- Seals the place where a three-core lead leaves a splash-proof servo.
- Datum: the lead's axis, at the outer face of the case's end wall at its rim. Outward is +x, up is +z.
- Wall: 1.4 mm thick, leaning inward by 3.5 degrees toward the bottom.
- Notch in the wall: open at the rim, z = -1.7 to 1.7, 7.3 mm wide at the top and 5.9 mm at the bottom.
- A flat frame closes the notch from above at z = 1.7 as the case is screwed together, with a seal ring lying in its underside.
- Lead: three cores, each 1.2 mm across, which may be spread apart here.
- Splash, mud and grease; owners tug and bend the lead.
- 50,000 a year.

Water has two ways in, round the plug and along each core, so the rubber must be squeezed at both. Nitrile stands the grease, and it is moulded over three pins that form the bores.

The neck is a wedge with flanks of 12 degrees, like the notch, but made larger so that the notch squeezes it by 12%. It enters freely at the wide top and tightens only as the base closes. A parallel block of that size would have to be forced in and could tear at the edges.

The cores are spread to 1.8 mm pitch, each in its own 1.0 mm bore. That leaves 0.8 mm of rubber between bores, and each grips its 1.2 mm core all round.

Flanges about 1 mm thick lie against both faces of the leaning wall and hold the grommet against a tug. Outside, a tapered nose reaches 3 mm from the wall and eases the bend in the lead.

The model, in CadQuery:

```python
"""Lead grommet. The origin lies on the lead, in the plane of the case's end at the seam."""

import math
import cadquery as cq

BASE_TOP = 5.3
LEAD_IN = 0.3  # at the flanges' lower edges, where the wall enters between them
BASE_DRAFT = 3.5
BASE_WALL = 1.4
LEAD_Z = 3.6  # where the lead leaves the case
GROMMET_W, GROMMET_FLANGE, GROMMET_NOSE = 6.6, 0.9, 3
GROMMET_WEDGE = 12  # degrees a flank: the neck enters its notch freely and is squeezed as the base closes
GROMMET_SQUEEZE, GROMMET_BORE, GROMMET_PITCH = 0.12, 1, 1.8  # the notch squeezes its neck by this share; each bore grips one core
GROMMET_H = 2 * (BASE_TOP - LEAD_Z)
GROMMET_MOUTH = GROMMET_W + GROMMET_H * math.tan(math.radians(GROMMET_WEDGE))


def slope(degrees):
    return math.tan(math.radians(degrees))


lean, half = slope(BASE_DRAFT), GROMMET_H / 2
grommet = (
    cq.Workplane("YZ")
    .workplane(offset=-BASE_WALL - GROMMET_FLANGE)
    .rect(GROMMET_W, GROMMET_H)
    .extrude(BASE_WALL + 2 * GROMMET_FLANGE)
)

# The neck: a wedge, larger all round than the notch under the frame
top, height = (size / (1 - GROMMET_SQUEEZE) for size in (GROMMET_MOUTH, GROMMET_H))
bottom = top - 2 * height * slope(GROMMET_WEDGE)
neck = (
    cq.Workplane("YZ")
    .workplane(offset=-BASE_WALL - lean * GROMMET_H)
    .polyline([(-bottom / 2, -height / 2), (bottom / 2, -height / 2), (top / 2, height / 2), (-top / 2, height / 2)])
    .close()
    .extrude(BASE_WALL + lean * GROMMET_H)
)
grommet = grommet.union(neck)

# Flanges, which lead the base's leaning wall in and lie against both its faces
for x0, x1 in ((-BASE_WALL - GROMMET_FLANGE - lean * GROMMET_H, -BASE_WALL), (GROMMET_FLANGE, 0)):
    foot = x1 - lean * GROMMET_H
    flange = (
        cq.Workplane("XZ")
        .polyline([
            (x0, half),
            (x0, -half),
            (foot + math.copysign(LEAD_IN, x0), -half),
            (foot + lean * LEAD_IN, LEAD_IN - half),
            (x1, half),
        ])
        .close()
        .extrude(GROMMET_W / 2 + GROMMET_FLANGE, both=True)
    )
    grommet = grommet.union(flange)

nose = (
    cq.Workplane("YZ")
    .workplane(offset=GROMMET_FLANGE)
    .placeSketch(cq.Sketch().rect(GROMMET_W, GROMMET_H).vertices().fillet(1))
    .extrude(GROMMET_NOSE - GROMMET_FLANGE, taper=8)
)
grommet = grommet.union(nose)

bores = (
    cq.Workplane("YZ")
    .workplane(offset=-2 * GROMMET_NOSE)
    .rarray(GROMMET_PITCH, 1, 3, 1)
    .circle(GROMMET_BORE / 2)
    .extrude(4 * GROMMET_NOSE)
)

result = grommet.cut(bores)
```
